This part closes the rear of a hollow-shaft motor and holds its sliding bearing. Heights count from the motor's front face; angles from its leads.

- Case wall: Ø98.5, bore 90.5, end at z 25; M2 threads 5.5 deep on Ø94.5 at -1.5° + 45°k.
- Bearing 35 x 47 x 7 at z 23.5 to 30.5. Its outer ring must slide, yet not creep when warm. A wave spring, 1 high as fitted, pushes it forward with 58 N.
- Shaft end: Ø34.9, turning, up to z 34.5, where a wide driven plate bolts on.
- Rotor: turns below z 22, out to Ø88.8.
- Bracket: four M3 on Ø65 at 43.5° + 90°k, on a flat at z 28.5, entering 4; opening Ø56. An overlong screw must not reach the rotor.

Worst load is 200 N radial at the bearing, with 2.4 N m through the bracket. Splashes and dust must stay out (IP54), without rubbing seals. Keep it light. 1,000 a year.

Spigot and bearing seat must share an axis, so both are turned in one chucking from 6061-T6 bar, with their grooves. Outside, holes and hollows follow, then black anodising.

The seat is 47.01, which lets the bearing slide. An O-ring in a groove round it centres the ring when the aluminium grows, and stops creep. A second O-ring seals the spigot. Both grooves leave 0.8 of height for a 1 mm cord, a 20% squeeze.

The boss ends at z 33.5, so the driven plate clears it by 1. The opening leaves a 0.2 gap round the shaft, with a groove for grease.

The M3 holes have 4.5 of thread and a flat floor, 0.75 thick in a 6 mm cover: thin, but closed. Three hollows between them leave 2.5 and save about 19 g. The cover has no other tapped holes: one that went through would let a screw 6.5 deep reach the rotor, with at most a film disc in its way. The cover screws sit in open seats cut into the bevel.

The model, in build123d:

```python
"""Rear cover. Closes the case and holds the rear bearing in its boss."""

import math
from build123d import *

CASE_D = 98.5
CASE_R = CASE_D / 2
CASE_H = 28.5  # front flat to rear flat
BORE_D = 22
REAR_OPENING_D = 35.3
OPENING_EDGE = 0.3
FRONT_SEAM = 5
RING_H = 20
REAR_SEAM = FRONT_SEAM + RING_H
REAR_FLAT_D = 86
REAR_BEVEL = 1.8
REAR_BOSS_H, REAR_BOSS_FOOT_D, REAR_BOSS_TOP_D = 5, 52, 49.4
REAR_BOSS_Z = CASE_H + REAR_BOSS_H
EDGE = 0.2  # broken edges
LEAD_IN = 0.4  # chamfer at the bearing seat, a side; it is twice as long
HOLES_ANGLE = -1.5  # the case's hole patterns, from the leads
COVER_SCREWS, COVER_SCREW_PCD = 8, 94.5
COVER_SEAT_D, COVER_SEAT_Z = 4.3, 26.3  # the seats run out at the rim
SCREW_CLEAR_D = 2.2
MOUNT_PCD, MOUNT_ANGLES = 65, [HOLES_ANGLE + 45 + 90 * k for k in range(4)]
MOUNT_HOLE = (3, 0.5, 4.5, 5.25)  # blind, with a flat floor: no screw can reach the rotor
DRILL_POINT, FLAT_POINT = 140, 180
MOUTH = 0.1  # countersink at each tapped hole, a side
REAR_BEARING = (35, 47, 7, 38.2, 44)  # ISO 15 size 6807, its outer ring slides
REAR_BEARING_Z = 23.5
REAR_SEAT_PLAY = 0.01  # H6; an O-ring centres the ring when warm, and keeps it from creeping
REAR_SEAT_D = REAR_BEARING[1] + REAR_SEAT_PLAY
WAVE_ROOM = 1
REAR_SEAT_Z = REAR_BEARING_Z + REAR_BEARING[2] + WAVE_ROOM
RING_BORE_D = 90.5
SPIGOT_PLAY = 0.05  # H7/g7, in the bore of the case wall
COVER_INSIDE_Z = 22.5
HOLLOW_PCD, HOLLOW_W, HOLLOW_ARC, HOLLOW_Z = 68, 16, 50, 26  # the cover is hollow between its mounting holes
HOLLOW_ANGLES = [HOLES_ANGLE + 90 * k for k in (0, 2, 3)]
GLAND_W = 1.3
GLAND_H = 0.8
SPIGOT_GLAND_Z, SEAT_GLAND_Z = 24.15, 26  # middles of the grooves, round the spigot and round the rear bearing
SPIGOT_GLAND_D, SEAT_GLAND_D = RING_BORE_D - 2 * GLAND_H, REAR_BEARING[1] + 2 * GLAND_H
GREASE_W = 0.8
GREASE_H = 0.6
REAR_GREASE_Z = 32.35


def polar(r, angle):
    return r * math.cos(math.radians(angle)), r * math.sin(math.radians(angle))


def evenly(count, start=0):
    return [start + 360 * k / count for k in range(count)]


def on_circle(d, angles, z):
    return [(*polar(d / 2, a), z) for a in angles]


SPIGOT_R = (RING_BORE_D - SPIGOT_PLAY) / 2
COVER_FACE = [(REAR_OPENING_D / 2 + OPENING_EDGE, REAR_BOSS_Z), (REAR_BOSS_TOP_D / 2, REAR_BOSS_Z), (REAR_BOSS_FOOT_D / 2, CASE_H),
              (REAR_FLAT_D / 2, CASE_H), (CASE_R, CASE_H - REAR_BEVEL)]
COVER_RIM = [(SPIGOT_R - 0.3, COVER_INSIDE_Z), (SPIGOT_R, COVER_INSIDE_Z + 0.3), (SPIGOT_R, REAR_SEAM), (CASE_R - EDGE, REAR_SEAM),
             (CASE_R, REAR_SEAM + EDGE)]
COVER_BORE = [(REAR_SEAT_D / 2 + LEAD_IN, COVER_INSIDE_Z), (REAR_SEAT_D / 2, COVER_INSIDE_Z + 2 * LEAD_IN), (REAR_SEAT_D / 2, REAR_SEAT_Z),
              (REAR_OPENING_D / 2, REAR_SEAT_Z), (REAR_OPENING_D / 2, REAR_BOSS_Z - OPENING_EDGE)]
COVER_SCREW_ANGLES = evenly(COVER_SCREWS, HOLES_ANGLE)


def half_section(points):
    """A closed outline (radius, z), ready to be revolved about Z."""
    with BuildSketch(Plane.XZ) as section:
        with BuildLine():
            Polyline(*points, close=True)
        make_face()
    return section.sketch


def tapped_hole(d, pitch, tapped, drilled, point=DRILL_POINT, mouth=MOUTH):
    """What a blind tapped hole takes away, from z = 0 down."""
    core = (d - pitch) / 2
    tip = core * math.tan(math.radians(90 - point / 2))
    with BuildPart() as hole:
        revolve(half_section([(0, 0), (d / 2 + mouth, 0), (d / 2, -mouth), (d / 2, -tapped), (core, -tapped), (core, -drilled),
                              (0, -drilled - tip)]), Axis.Z)
    return hole.part


def groove(inside_d, outside_d, z, width):
    """What a turned groove takes away; z is its middle."""
    with BuildPart() as cut:
        with BuildSketch(Plane.XY.offset(z)):
            Circle(outside_d / 2)
            Circle(inside_d / 2, mode=Mode.SUBTRACT)
        extrude(amount=width / 2, both=True)
    return cut.part


def open_slots(pcd, angles, width):
    """Slots with a round end on a pitch circle, which run out radially."""
    with BuildSketch() as slots:
        for angle in angles:
            with Locations(polar(pcd / 2 + width, angle)):
                SlotCenterToCenter(2 * width, width, rotation=angle)
    return slots.sketch


def arc_slots(pcd, angles, width, arc):
    """Curved slots along a pitch circle."""
    with BuildSketch() as slots:
        for angle in angles:
            with BuildLine(mode=Mode.PRIVATE):
                middle = CenterArc((0, 0), pcd / 2, angle - arc / 2, arc)
            SlotArc(middle, width)
    return slots.sketch


with BuildPart() as cover:
    revolve(half_section(COVER_FACE + COVER_RIM[::-1] + COVER_BORE), Axis.Z)
    # grooves for the two O-rings and the grease
    add(groove(SPIGOT_GLAND_D, CASE_D, SPIGOT_GLAND_Z, GLAND_W), mode=Mode.SUBTRACT)
    add(groove(BORE_D, SEAT_GLAND_D, SEAT_GLAND_Z, GLAND_W), mode=Mode.SUBTRACT)
    add(groove(BORE_D, REAR_OPENING_D + 2 * GREASE_H, REAR_GREASE_Z, GREASE_W), mode=Mode.SUBTRACT)
    # three hollows in the inside
    with BuildSketch(Plane.XY.offset(COVER_INSIDE_Z)):
        add(arc_slots(HOLLOW_PCD, HOLLOW_ANGLES, HOLLOW_W, HOLLOW_ARC))
    extrude(amount=HOLLOW_Z - COVER_INSIDE_Z, mode=Mode.SUBTRACT)
    # seats in the bevel, and the holes of the eight screws
    with BuildSketch(Plane.XY.offset(COVER_SEAT_Z)):
        add(open_slots(COVER_SCREW_PCD, COVER_SCREW_ANGLES, COVER_SEAT_D))
    extrude(amount=REAR_BOSS_H, mode=Mode.SUBTRACT)
    with Locations(*on_circle(COVER_SCREW_PCD, COVER_SCREW_ANGLES, COVER_SEAT_Z)):
        Hole(SCREW_CLEAR_D / 2)
    # four blind mounting holes
    with Locations(*on_circle(MOUNT_PCD, MOUNT_ANGLES, CASE_H)):
        add(tapped_hole(*MOUNT_HOLE, FLAT_POINT), mode=Mode.SUBTRACT)

result = cover.part
```
